Close the top of the robot's lamp mast. The mast is an aluminium box section, 110 × 40 mm outside with 2 mm walls and 4 mm outer corners, sawn square and open at the end. Two 3.4 mm holes in its back wall are ready for the cap, 30 mm either side of the middle and 7 mm below the end.

After the cap is on, a sensor's close-fitting band is slipped over the top and down the mast, so nothing may overhang the section except the heads of the cap's two screws. These must be lower than 2 mm, the band's distance from the mast's back on either side of the sensor's 50 mm wide saddle.

The cap carries no load beyond a knock or a wiping hand. It is wiped with disinfectant every day and sits just above open UV-C lamps, which make many plastics brittle. Weight counts at this height. Sixty a year.

UV-C rules out a plain plastic plug, so the cap is aluminium, milled from solid; 60 a year would not pay for a casting tool. It is tumbled and anodised to go with the mast.

The lid is 3 mm thick and has exactly the mast's outline, 110 × 40 with 4 mm corners, for the sensor's band to slide over it. Below it a plug reaches 14 mm into the mast. At 105 × 35.4 it has 0.5 mm of play at each end and 0.6 at the front, enough for a sawn extrusion. At the back it has none, because the screws draw the plug against the mast's back wall. A plug in the middle of the lid, with 0.3 mm of play at front and back, would let them pull the lid 0.3 mm out of the back, where the sensor's saddle can catch on it. So the plug, with its pocket and threads, sits 0.3 mm behind the lid's middle, and the lid ends flush with the mast.

The plug is a ring with 6 mm walls, and the pocket inside saves 81 g at the top of the mast. The walls are that thick for the two M3 threads in the back, which get twelve turns. They sit 7 mm down, the middle of the plug's depth. The screws are M3 × 8 with button heads, 1.65 mm high, which pass under the band.

The model, in CadQuery:

```python
"""Mast cap. z = 0 lies on the mast's end."""

import cadquery as cq

SIDES = (-1, 1)
MAST_W = 110
MAST_D = 40
MAST_WALL = 2
MAST_R = 4
CAP_T, CAP_PLUG, CAP_WALL, CAP_SCREW_X, CAP_SCREW_DROP = 3, 14, 6, 30, 7


def rounded_block(width, depth, height, radius, origin=(0, 0, 0)):
    """A block with rounded upright edges, standing on the origin."""
    return (
        cq.Workplane("XY", origin=origin)
        .box(width, depth, height, centered=(True, True, False))
        .edges("|Z")
        .fillet(radius)
    )


PLUG_W, PLUG_D = MAST_W - 2 * MAST_WALL - 1, MAST_D - 2 * MAST_WALL - 0.6
PLUG_Y = (MAST_D - PLUG_D) / 2 - MAST_WALL  # the screws draw the plug against the mast's back wall, which leaves the lid flush

lid = rounded_block(MAST_W, MAST_D, CAP_T, MAST_R)
plug = rounded_block(PLUG_W, PLUG_D, CAP_PLUG, MAST_R, (0, PLUG_Y, -CAP_PLUG)).cut(
    rounded_block(PLUG_W - 2 * CAP_WALL, PLUG_D - 2 * CAP_WALL, CAP_PLUG, CAP_WALL, (0, PLUG_Y, -CAP_PLUG))
)
screws = (
    cq.Workplane("XZ", origin=(0, PLUG_Y + PLUG_D / 2, -CAP_SCREW_DROP))
    .pushPoints([(side * CAP_SCREW_X, 0) for side in SIDES])
    .circle(3 / 2)
    .extrude(2 * CAP_WALL)
)
cap = lid.union(plug).cut(screws)

result = cap
```
